This stiffener ties the foot of a robot's square column to its floor plate, on a diagonal. 1,200 are needed a year.

Requirements, measured from the piece's upright back edge and from the floor plate's top:
- The back is welded into a right-angled recess at the column's corner. The recess opens outward along the diagonal, and its two flanks are 9.5 mm wide.
- The lower edge is welded to the floor plate.
- An M16 anchor stands on the same diagonal, 214 mm out, with a 30 mm washer. A socket must fit over its nut.
- The column is 660 mm high.
- When the robot tilts its stand, this anchor may pull with 7.6 kN.
- Hands and shoes touch the free edges.

A flat plate on edge is the stiffest shape for this pull. It is laser-cut from S235. Its free edges are drawn sharp and must be broken before painting. It is 9.53 mm thick. The recess is 13.5 mm wide between the tips of its flanks, so the back sits inside it and touches both.

The foot is 183 mm long. The washer begins at 199 mm, which leaves 16 mm for the socket.

The anchor's moment at the back is 7.6 × 214 ≈ 1,630 N m. With a height of 370 mm the stress there is 1,630,000 / (9.53 × 370² / 6) ≈ 7.5 MPa, so the piece serves stiffness more than strength.

Toward the toe the floor plate takes over the bending, so the sloping edge saves plate there. It ends in blunt faces, 12 mm high at the toe and 14 mm wide at the top. A sharp point would melt away when the weld is carried round it.

The model, in FreeCAD:

```python
"""Gusset."""

import FreeCAD as App
import Part
from FreeCAD import Vector

COLUMN_T = 9.53
GUSSET_L, GUSSET_H = 183, 370

points = [(0, 0), (GUSSET_L, 0), (GUSSET_L, 12), (14, GUSSET_H), (0, GUSSET_H)]
outline = Part.makePolygon([Vector(x, y, 0) for x, y in points + points[:1]])
gusset = Part.Face(outline).extrude(Vector(0, 0, COLUMN_T))

result = gusset
Part.show(result)
```
